Two of a pocket drone's four rotors turn anticlockwise, seen from above; this is their propeller. Datum: the tip of the motor shaft, z up.

1. Thrust: 13 g at 26,000 rpm, for no more than 0.7 mN·m.
2. The shaft is plain and round, 0.8 mm across, and stands 4.5 mm out of the motor. The propeller is pushed on by hand and must not slip or split.
3. Two lugs beside the shaft begin 2.35 mm from the axis and end 3.8 mm below the tip.
4. In flight, the neighbouring axes are 66.8 mm away, with equal propellers.
5. Folded, they are 33.4 mm away, and the neighbours' blades, set 0.4 mm above the shaft tips, must lie over these.
6. It hits walls and furniture.
7. Yearly: 400,000.

Wall strikes rule out a brittle plastic, so the propeller is moulded in PA6, hub and two blades in one. At 47 mm across it leaves 19.8 mm to its neighbour in flight. The blades are twisted for a pitch of about 20 mm over their outer half and are widest, 8.2 mm, at 14.5 mm from the axis. They thin from 0.65 mm near the hub toward 0.5 mm at the tip. Thrust and torque are to be tested.

The blades sit 1 mm below the shaft's tip. That is 1.4 mm under the neighbours' blades, so folded tips can cross.

The bore is 0.72 mm square. The round shaft presses 0.04 mm into each flat and leaves the corners free, so it grips without stretching the hub all round. The bore is blind, and its floor on the shaft's tip sets the height. The hub is 4.3 mm across and ends 3.5 mm below the tip, 0.3 mm above the lugs.

The part in CadQuery (millimetres):

```python
"""Propeller A."""

import math
import cadquery as cq

HUB_D, HUB_DOWN, HUB_UP, HUB_VENT = 4.3, 3.5, 2.7, 0.7  # down and up from the floor of the bore, which seats on the shaft's tip
BORE, BORE_FLOOR = 0.72, 0.8  # a square bore: the round shaft presses into its four flats and leaves its corners free, so the hub isn't stretched all round
BLADE_Z = {"A": -1, "B": 0.4}  # neighbours are of opposite hands, so folded tips lie over each other unbent
PLANFORM = [(1, 1.7), (6, 2.95), (10, 3.7), (14.5, 4.1), (18, 3.85), (21, 2.9), (22.8, 1.55)]  # radius, half chord
PROP_R = 23.5
BLADE = [(0, 30), (5, 25), (10, 18), (15, 12.5), (20, 9), (25, 7)]  # radius, blade angle: a pitch of about 20 mm from radius 10 outward, less further in
BLADE_T, BLADE_EDGE, CAMBER_R = 0.65, 0.35, 28


def tan(degrees):
    return math.tan(math.radians(degrees))


def camber_line(y, angle):
    return y * tan(angle) - y * y / (2 * CAMBER_R)


def blade_span(r):
    """Half the width of the section at r, a little more than the planform takes."""
    return 4.5 - 2.4 * max(0, 1 - r / 14) ** 2


def propeller_form(blade_z):
    """Anticlockwise from above, with its blades at that height; z = 0 is the floor of the bore."""
    sections = []
    for r, angle in BLADE:
        w = blade_span(r)
        thick = BLADE_T - 0.15 * (r / PROP_R) ** 2
        stations = ((-w, BLADE_EDGE), (0, thick), (w, BLADE_EDGE))
        back = [(y, camber_line(y, angle) + t / 2) for y, t in stations]
        face = [(y, camber_line(y, angle) - t / 2) for y, t in stations]
        section = cq.Workplane("YZ", origin=(r, 0, 0)).spline(back).lineTo(*face[-1]).spline(face[::-1]).close()
        sections.append(section.val())
    planform = (
        cq.Workplane("XY")
        .spline([*PLANFORM, (PROP_R, 0), *[(r, -c) for r, c in reversed(PLANFORM)]])
        .close()
        .extrude(HUB_DOWN, both=True)
    )
    blade = cq.Workplane(obj=cq.Solid.makeLoft(sections)).intersect(planform).translate((0, 0, blade_z))

    r = HUB_D / 2
    # the dome's arc leaves the side of the hub upright
    x0, z0 = r - 0.03, HUB_UP - 1.4
    dx, dz = x0 - 0.8, HUB_UP - z0
    dome_r = (dx**2 + dz**2) / (2 * dx)
    half = math.atan2(dz, dome_r - dx) / 2
    dome_mid = (x0 - dome_r + dome_r * math.cos(half), z0 + dome_r * math.sin(half))
    hub = (
        cq.Workplane("XZ")
        .moveTo(0, HUB_UP)
        .lineTo(0, 0.35 - HUB_DOWN)
        .lineTo(BORE / 2 - 0.01, 0.35 - HUB_DOWN)
        .lineTo(BORE / 2 + 0.3, -HUB_DOWN)
        .lineTo(r - 0.04, -HUB_DOWN)
        .lineTo(r, blade_z)
        .lineTo(x0, z0)
        .threePointArc(dome_mid, (0.8, HUB_UP))
        .close()
        .revolve(360, (0, 0, 0), (0, 1, 0))
    )
    bore = (
        cq.Workplane("XY", origin=(0, 0, -HUB_DOWN))
        .box(BORE, BORE, HUB_DOWN, centered=(True, True, False))
        .edges("|Z")
        .fillet(0.15)
    )
    # the hole in the dome is blind
    vent = cq.Workplane("XY", origin=(0, 0, BORE_FLOOR)).circle(HUB_VENT / 2).extrude(HUB_UP - BORE_FLOOR)
    return hub.cut(bore).cut(vent).union(blade).union(blade.rotate((0, 0, 0), (0, 0, 1), 180))


result = propeller_form(BLADE_Z["A"])
```
